Design the part that holds the left hip servo inside a palm-sized legged robot. It also ties the side plate to the floor. Origin: the hip axis at the side plate's inner face; "in" means toward the robot's middle.

- Servo: body 23 × 12 mm, its centre 5.8 ahead. The lugs' outer faces are 12 in, with M2 holes 27.8 apart. The body ends 3.3 in; an 11.5 mm collar goes on to 0.3 in.
- Hip housing, outside the plate: a 15 mm spigot and a 2 mm peg, 9.8 ahead, reach 1 mm in. Four 2.0 mm thread-forming screws for plastics, from inside, at radius 9.8, lie 57° above and below level.
- Side plate: gills from 18.5 to 13.1 ahead, to be left open.
- Floor: 14.5 below; M2 screw 12 in, under the axis, where a driver reaches it between the robot's wheels.
- Front cover: 18 ahead, and 15.5 ahead from 8.3 below downward. Its pocket, 16 high, reaches 23 ahead, from 5.7 in.
- Board 10.5 above; battery holder 10.7 behind. The bracket slides in from behind, beneath pins that hang 1 mm below the board, 8 to 13 in.
- Servo stall torque 0.44 N m.
- 300 a year.

The servo has to come out for repair, so the bracket is a trough that the servo slides into from the robot's middle. Two screws through the lugs hold it. At stall they share 440 / 27.8 = 16 N each, easy for threads cut straight into nylon.

The shape has a pocket, ribs, a foot and a nose that reaches into the cover, all in different directions. Powder-printed PA12 makes it in one piece without supports.

The pocket is 23.6 × 12.6 mm, 0.3 mm clear all round, so the lugs alone hold the servo. The trough's walls are 1.7 mm thick; toward the plate they thicken to ribs 20.4 mm high overall, which just fit under the board.

A 15.2 mm bore centres the bracket on the spigot. The peg only sets the angle, so its hole is a 2.6 × 2.2 mm slot pointing at the spigot, which absorbs the scatter between two prints. The foot stands on the floor and takes a threaded insert, since that screw is undone at every service.

The part in CadQuery (millimetres):

```python
"""Left servo bracket. A trough round the servo, which it carries by the lugs. It sits on the hip housing's spigot and stands on the floor plate. From the hip axis, x runs backward and y up; z (names ending in _X) runs outward from the robot's middle, so the side plate's inner face is at z = 30"""

import math
import cadquery as cq

M2_LOOSE = 2.4  # where a piece is lined up before its screws are tightened
TAPPING_PILOT = 1.6  # screws for plastics, 2.0
INSERT_D = 3
INSERT_HOLE_L = 5
LEAD_IN = 0.3
PILOT_PLAY, PEG_D = 0.2, 2  # printed spigots and pegs in their holes
BODY_W = 60
BODY_BOTTOM = -14.5
COVER_BACK = -18
FLANGE_BACK = -15.5
PLATE_IN_X = BODY_W / 2
SERVO_L, SERVO_W, SERVO_H, SERVO_NOSE, SERVO_COLLAR_D, SERVO_COLLAR_H = 23, 12, 27.5, -17.3, 11.5, 3
SERVO_X = 2.2
LUG_X = 18
LUG_PITCH = 27.8
SERVO_MID = SERVO_NOSE + SERVO_L / 2
LUG_HOLES = [(SERVO_MID + k * LUG_PITCH / 2, 0) for k in (-1, 1)]
BRACKET_H, BRACKET_TROUGH_H, BRACKET_NOSE_H, BRACKET_L, BRACKET_PLAY = 20.4, 16, 15, 32.4, 0.3
BRACKET_RIB_X, BRACKET_NOSE_X, BRACKET_SEAT_X, BRACKET_BACK_X, BRACKET_PAD_Y = 22.4, 23.4, 24.8, 29, -12.5
BRACKET_FOOT_W, BRACKET_FOOT_X = 5.6, 18  # ties the side plate to the floor; a driver reaches its screw between the wheels
HOUSING_SPIGOT_D = 15
HOUSING_SPIGOT_X = 29
HOUSING_SCREW_R, HOUSING_SCREW_ANGLE = 9.8, 57
HOUSING_PEG = (-HOUSING_SCREW_R, 0)  # clocks the plate and the bracket
PEG_SLOT_L = 2.6  # the bracket's slot for the peg points at the spigot, and takes up the scatter between the two prints
HOUSING_SCREWS = [(a * HOUSING_SCREW_R * math.cos(math.radians(HOUSING_SCREW_ANGLE)), b * HOUSING_SCREW_R * math.sin(math.radians(HOUSING_SCREW_ANGLE))) for a in (-1, 1) for b in (-1, 1)]


def bores_z(places, d, z0, z1):
    """Bores along z, to be cut from the part."""
    return cq.Workplane("XY", origin=(0, 0, z0)).pushPoints(places).circle(d / 2).extrude(z1 - z0)


def rounded_block(x, length, high, corner, z0, z1):
    """Block centred on (x, 0), with its edges along z rounded."""
    return cq.Workplane("XY", origin=(x, 0, z0)).rect(length, high).extrude(z1 - z0).edges("|Z").fillet(corner)


rear, front, rib_front = SERVO_MID + BRACKET_L / 2, COVER_BACK + BRACKET_PLAY, FLANGE_BACK + BRACKET_PLAY
pocket_x = SERVO_X + SERVO_H - SERVO_COLLAR_H + BRACKET_PLAY

# its nose reaches into the front cover
bracket = (
    cq.Workplane("XY", origin=(SERVO_MID, 0, LUG_X))
    .box(BRACKET_L, BRACKET_NOSE_H, BRACKET_NOSE_X - LUG_X, centered=(True, True, False))
    .edges("|X")
    .chamfer(2 * LEAD_IN)
)
for x0, x1, y0, high, corner in (
    (LUG_X, BRACKET_BACK_X, front, BRACKET_TROUGH_H, LEAD_IN),  # trough, low enough to pass under the board's pins
    (BRACKET_RIB_X, BRACKET_BACK_X, rib_front, BRACKET_H, 2),  # ribs
    (BRACKET_BACK_X, PLATE_IN_X, BRACKET_PAD_Y, BRACKET_H, 2),  # pad on the plate, which leaves the gills open
):
    bracket = bracket.union(rounded_block((y0 + rear) / 2, rear - y0, high, corner, x0, x1))

foot = cq.Workplane("XY", origin=(0, BODY_BOTTOM, BRACKET_FOOT_X - BRACKET_FOOT_W / 2)).box(
    BRACKET_FOOT_W,
    -BODY_BOTTOM - SERVO_W / 2 - BRACKET_PLAY,
    PLATE_IN_X - BRACKET_FOOT_X + BRACKET_FOOT_W / 2,
    centered=(True, False, False),
)
insert_hole = (
    cq.Workplane("XZ", origin=(0, BODY_BOTTOM, BRACKET_FOOT_X)).circle(INSERT_D / 2).extrude(-INSERT_HOLE_L)
)
bracket = bracket.union(foot).cut(insert_hole)

pocket = rounded_block(SERVO_MID, SERVO_L + 2 * BRACKET_PLAY, SERVO_W + 2 * BRACKET_PLAY, 1, LUG_X, pocket_x)
front_opening = cq.Workplane("XY", origin=(front, 0, BRACKET_NOSE_X)).box(
    2, SERVO_W, pocket_x - BRACKET_NOSE_X, centered=(True, True, False)
)
bracket = (
    bracket.cut(pocket)
    .cut(front_opening)
    .cut(bores_z([(0, 0)], SERVO_COLLAR_D + 2 * BRACKET_PLAY, LUG_X, PLATE_IN_X))
)

# the spigot centres it, the peg only clocks it
housing_seat = (
    cq.Workplane("XY", origin=(0, 0, HOUSING_SPIGOT_X - BRACKET_PLAY))
    .circle((HOUSING_SPIGOT_D + PILOT_PLAY) / 2)
    .pushPoints([HOUSING_PEG])
    .slot2D(PEG_SLOT_L, PEG_D + PILOT_PLAY)
    .extrude(PLATE_IN_X - HOUSING_SPIGOT_X + BRACKET_PLAY)
)
# room for the screw heads
head_room = (
    cq.Workplane("XY", origin=(0, 0, LUG_X))
    .pushPoints(HOUSING_SCREWS)
    .rect(4.2, 5)
    .extrude(BRACKET_SEAT_X - LUG_X)
)
bracket = (
    bracket.cut(housing_seat)
    .cut(bores_z(HOUSING_SCREWS, M2_LOOSE, LUG_X, PLATE_IN_X))
    .cut(head_room)
    .cut(bores_z(LUG_HOLES, TAPPING_PILOT, LUG_X, BRACKET_NOSE_X))
)

result = bracket
```
